Inner frame of a robot's turning body. Heights are from the table, radii from the pan axis; front is 270°.

- Bowl below: pillars at 12.5, radius 22.7, 42/138/270°, with through screws to cone bosses at 25.3. Two Ø4.4 locating bosses reach 13, radius 23, 21/165°, and take screws.
- The through screws must clamp the outer shells, not this part.
- Motor: Ø24 can, centre 7 behind the axis, pointing up. Ears 31 apart, 0.8 thick, against this part's underside at 12.5; 8 mm screws. Terminal cover 12.6 wide, reaching 14.5 behind the can's centre. 27 mN·m.
- LED board, 1 thick, on top, under the same locating screws.
- Main board: underside at 33; 6 mm screws at radius 20.5, −12/62/192°.
- Loudspeaker: oval 24 × 15, radius 22.8, −17°; rim to be pressed at 10.1, back enclosed.
- Two rubber microphone elbows: 5.2 wide, undersides at 27.3, from radius 18.2 outward, at −55.5 and −124.5°.
- Light band around the deck: inside Ø62.6.
- Leads rise at 118 and −75°, radius 22.6.
- 20,000 a year.

Motor, boards, loudspeaker and microphone elbows are all held by this part, so it is one moulding: a deck 1.5 mm thick with posts, seats and a cup growing from it. PC-ABS holds its shape beside a warm motor. The tool parts under the deck, and its core hollows the tall features so that they don't sink.

- The motor's can passes through a bore 0.2 mm wider than itself, which centres it. Two posts take the ear screws from below.
- Three columns guide the through screws but end at 25.15 mm, 0.15 mm short of the cone's bosses, so the clamp force goes to the outer shells.
- The loudspeaker's cup has 1.2 mm walls. Its lower edge presses the rim down, with a notch for the two wires.
- The microphone seats are hollow towers with open pockets, so the elbows drop in from above.
- The slots for the leads are open to the deck's rim, because the deck comes down over leads already in place.

The model, in CadQuery:

```python
"""Chassis."""

import math
import cadquery as cq

DRAFT = 0.6  # hidden bosses and ribs
LEAN = math.tan(math.radians(DRAFT))
SHORT = 6
MEDIUM = 8
PILOT = 1.6
CLEAR = 2.3
BOSS = 4.2
CAN = 24
CAN_OFFSET = 7
EAR_PITCH = 31
EAR_T = 0.8
COVER_W = 12.6
COVER_OUT = 14.5
WALL = 1.7
CONE_Z = 25.3
CONE_R = 29.5
CONE_ANGLE = 22.4
SLOPE = math.tan(math.radians(CONE_ANGLE))
CONE_WALL = WALL / math.cos(math.radians(CONE_ANGLE))
MIC_Z = 29.5
MIC_PITCH = 29.4
TIE_R = 22.7
TIE_ANGLES = (-90, 42, 138)
DECK_Z, DECK_TOP, DECK_R = 12.5, 14, 30.9
DECK_SCREW_R, DECK_SCREW_ANGLES, SPIGOT_H = 23, (21, 165), 0.5
COLUMN_GAP = 0.15  # the columns end short of the cone, so the through screws always draw the outer shells tight
PAN_FACE = DECK_Z - EAR_T
MAIN_Z = 33
POST_R, POST_ANGLES = 20.5, (-12, 62, 192)
MIC_R = 20.5
BOOT_Z = 27.3
BOOT_IN = 18.2
BOOT_W = 5.2
SPEAKER_ANGLE, SPEAKER_R, SPEAKER_L, SPEAKER_W = -17, 22.8, 24, 15
SPEAKER_Z = 8.3
SPEAKER_RIM = 1.8
CUP_R, CUP_L, CUP_W, CUP_TOP = 20.3, 12.4, 7.2, 21
LEAD_ANGLE, LEAD_D = -135, 0.7
SLOT_R, SLOT_W, SUPPLY_SLOT, SPEAKER_SLOT = 22.3, 3, 118, -75  # where the supply's and the loudspeaker's leads pass the deck


def polar(radius, angle):
    return radius * math.cos(math.radians(angle)), radius * math.sin(math.radians(angle))


def circle_of(radius, angles):
    return [polar(radius, angle) for angle in angles]


def cone_r(z):
    """Radius of the body's sloping outside at a height."""
    return CONE_R - SLOPE * (z - CONE_Z)


def turned(angle, z):
    """Workplane at a height, turned about the body's axis."""
    return cq.Workplane("XY").transformed(rotate=(0, 0, angle), offset=(0, 0, z))


def rounded(length, width, radius):
    return cq.Sketch().rect(length, width).vertices().fillet(radius)


def pins(places, d, root, tip, draft=DRAFT):
    """Bosses or holes of diameter d at the tip, which widen toward the root by the draft."""
    wide, length = d / 2 + abs(tip - root) * math.tan(math.radians(draft)), abs(tip - root)
    low, high = (wide, d / 2) if root < tip else (d / 2, wide)
    cone = cq.Solid.makeCone(low, high, length)
    return (
        cq.Workplane("XY", origin=(0, 0, min(root, tip)))
        .pushPoints(places)
        .eachpoint(lambda loc: cone.moved(loc), True)
    )


def pilots(places, mouth, end):
    """Pilot holes for the 2 mm screws, with a lead-in; they have their size 3 mm in."""
    bores = pins(places, PILOT - 2 * LEAN * (abs(end - mouth) - 3), mouth, end)
    return bores.union(pins(places, PILOT, mouth, mouth + math.copysign(0.4, end - mouth), draft=35))


SPEAKER_LEADS = turned(SPEAKER_ANGLE, SPEAKER_Z + SPEAKER_RIM + LEAD_D / 2 + 0.05).transformed(
    rotate=(0, 0, LEAD_ANGLE), offset=(SPEAKER_R, (SPEAKER_W - SPEAKER_L) / 2, 0)
)
PAN_EARS = [(side * EAR_PITCH / 2, CAN_OFFSET) for side in (-1, 1)]
MIC_ANGLES = [side * math.degrees(math.asin(MIC_PITCH / 2 / (cone_r(MIC_Z) - CONE_WALL))) - 90 for side in (1, -1)]
TIES = circle_of(TIE_R, TIE_ANGLES)
POSTS = circle_of(POST_R, POST_ANGLES)
DECK_SCREWS = circle_of(DECK_SCREW_R, DECK_SCREW_ANGLES)

wall, rim = 1.2, SPEAKER_Z + SPEAKER_RIM
tower = (MIC_R + 0.3, 0)
deck_t = DECK_TOP - DECK_Z

chassis = (
    cq.Workplane("XY", origin=(0, 0, DECK_Z))
    .circle(DECK_R)
    .extrude(deck_t)
    # the can is a pilot in the deck
    .moveTo(0, CAN_OFFSET)
    .circle(CAN / 2 + 0.1)
    .cutBlind(deck_t)
    .moveTo(0, CAN_OFFSET + COVER_OUT - 2.4)
    .placeSketch(rounded(COVER_W + 1, 10, 1.5))
    .cutBlind(deck_t)
    .pushPoints(DECK_SCREWS)
    .circle(CLEAR / 2)
    .cutBlind(deck_t)
)
for angle in (SUPPLY_SLOT, SPEAKER_SLOT):  # open to the rim: the deck comes down over the two leads
    chassis = (
        chassis.moveTo(*polar(DECK_R, angle))
        .slot2D(2 * (DECK_R - SLOT_R + 0.6) + SLOT_W, SLOT_W, angle)
        .cutBlind(deck_t)
    )
chassis = (
    chassis
    # the bowl's bosses locate the deck here
    .cut(pins(DECK_SCREWS, BOSS + 0.4, DECK_Z, DECK_Z + SPIGOT_H, draft=15))
    .union(pins(TIES, BOSS + 0.2, DECK_TOP, CONE_Z - COLUMN_GAP))
    .union(pins(PAN_EARS, BOSS, DECK_TOP, PAN_FACE + MEDIUM + 0.8))
    .union(pins(POSTS, BOSS, DECK_TOP, MAIN_Z))
)

# the loudspeaker's back cup
cup = (
    turned(SPEAKER_ANGLE, DECK_TOP)
    .center(CUP_R, 0)
    .slot2D(CUP_L + 2 * wall, CUP_W + 2 * wall, 90)
    .extrude(CUP_TOP - DECK_TOP, taper=1)
)
ring = (
    turned(SPEAKER_ANGLE, DECK_Z)
    .center(SPEAKER_R, 0)
    .slot2D(SPEAKER_L - 0.2, SPEAKER_W - 0.2, 90)
    .slot2D(SPEAKER_L - 0.2 - 2 * wall, SPEAKER_W - 0.2 - 2 * wall, 90)
    .extrude(rim - DECK_Z)
)
cavity = (
    turned(SPEAKER_ANGLE, DECK_Z)
    .center(CUP_R, 0)
    .slot2D(CUP_L, CUP_W, 90)
    .extrude(CUP_TOP - wall - DECK_Z, taper=1)
)
# a notch in the clamping ring closes round the two leads
notch = SPEAKER_LEADS.center(SPEAKER_W / 2 - wall / 2, 0).box(3 * wall, 2 * LEAD_D + 0.2, LEAD_D + 0.1)
chassis = chassis.union(cup).union(ring).cut(cavity).cut(notch)

# seats of the microphone boots
for angle in MIC_ANGLES:
    seat = (
        turned(angle, DECK_TOP)
        .center(*tower)
        .placeSketch(rounded(7.8, BOOT_W + 2.6, 1))
        .extrude(BOOT_Z + 2.5 - DECK_TOP, taper=DRAFT)
    )
    core = (
        turned(angle, DECK_Z)
        .center(*tower)
        .placeSketch(rounded(5.4, BOOT_W - 0.8, 0.6))
        .extrude(BOOT_Z - wall - DECK_Z, taper=DRAFT)
    )
    boot = turned(angle, BOOT_Z).center(BOOT_IN + 4, 0).box(8, BOOT_W, 3, centered=(True, True, False))
    chassis = chassis.union(seat).cut(core).cut(boot)

chassis = (
    chassis.cut(pins(TIES, CLEAR, DECK_Z, CONE_Z))
    .cut(pilots(PAN_EARS, DECK_Z, PAN_FACE + MEDIUM + 0.8))
    .cut(pilots(POSTS, MAIN_Z, MAIN_Z - SHORT))
    .cut(pins(POSTS, 2, DECK_Z, MAIN_Z - SHORT - wall))
)

result = chassis
```
